Each of a pool cleaner's two float arms turns on the end of a pin and must not slip off it sideways, where the float pushes with less than 1 N. From the pin's end face: the pin is 10 mm in diameter with a 5.6 mm bore; at 7.6 mm depth the bore steps out to a pocket 7 mm across and 3.6 mm long; the arm's eye, 18 mm outside with a 10.6 mm bore, ends 0.3 mm short of the face. The piece goes in by hand, without tools, and stays under chlorinated water; two per cleaner make 40,000 a year.

Less than 1 N has to be held, but the piece must bend a good deal on its way in. Acetal does that and springs back. It is injection moulded in halves that part across the slit, with a slide for the head.

The head is 17 mm across, so it covers the eye's bore by about 3 mm, or 2 mm at the eight flutes that give a grip.

The stub is 5.4 mm thick, split by a 2.2 mm slit into two legs. Each barb stands out 0.7 mm, and the legs must close by 1.2 mm in all there to pass the bore. Their tips, 3 mm further on, then close by 2.0 mm (1.2 x (1 + 1.5 x 3 / 6.9)), and the slit leaves them 0.2 mm apart. A 1.6 mm slit would be 0.4 mm too narrow: they would meet too soon, and the piece would go in hard or not at all. A leg's round back lies 0.94 mm from its neutral axis, and the bend strains it by about 3.6% (3 x 0.94 x 0.6 / 6.9²), for a moment only. The barbs start 7.9 mm from the head, 0.3 mm past the step, so they open fully and then rest without stress.

The model, in build123d:

```python
"""Arm retainer. The head's face on z = 0, the stub toward -z."""

from build123d import *

RUN = 0.3  # play a side in the bearings, which run in water and sand
KNOB_D, KNOB_H, KNOB_FLUTES = 17, 4, 8
PIN_BORE = 5.6
STUB_SLIT = 2.2  # the legs' tips close by 2.0 as the barbs pass the bore
BARB = 0.6
BARB_L = 3
ARM_X = 36
EYE_T = 6
PIN_HALF = ARM_X + EYE_T / 2 + RUN
PIN_SHOULDER = ARM_X - EYE_T / 2 - RUN
PIN_CATCH = PIN_SHOULDER - 1
UP = (Align.CENTER, Align.CENTER, Align.MIN)


def outline(points, plane=Plane.XZ):
    """A sketch of one polygon; on XZ its points are (radius, height)."""
    with BuildSketch(plane) as sketch:
        with BuildLine():
            Polyline(*points, close=True)
        make_face()
    return sketch.sketch


stub, neck = PIN_BORE / 2 - 0.1, PIN_HALF - PIN_CATCH + RUN
with BuildPart() as retainer:
    revolve(outline([(0, KNOB_H - 1.5), (stub, KNOB_H - 1.5), (stub + 1.5, KNOB_H), (KNOB_D / 2 - 1, KNOB_H), (KNOB_D / 2 - 0.1, KNOB_H - 1),
                     (KNOB_D / 2, 0), (stub, 0), (stub, -neck), (0, -neck)]), Axis.Z)
    # Each barb is the stub's own round, set off sideways, so that the closed legs pass the bore
    with BuildPart(mode=Mode.PRIVATE) as barb:
        revolve(outline([(0, -neck), (stub, -neck), (stub, -neck - 0.6), (stub - BARB - 0.6, -neck - BARB_L), (0, -neck - BARB_L)]), Axis.Z)
    with Locations(*[(side * (BARB + 0.1), 0, 0) for side in (-1, 1)]):
        add(barb.part)
    with PolarLocations(KNOB_D / 2 + 0.8, KNOB_FLUTES, 180 / KNOB_FLUTES):
        Cone(1.7, 1.8, KNOB_H, align=UP, mode=Mode.SUBTRACT)
    # The slit makes two spring legs
    with Locations((0, 0, -1)):
        Box(STUB_SLIT, KNOB_D, neck + BARB_L, align=(Align.CENTER, Align.CENTER, Align.MAX), mode=Mode.SUBTRACT)

result = retainer.part
```
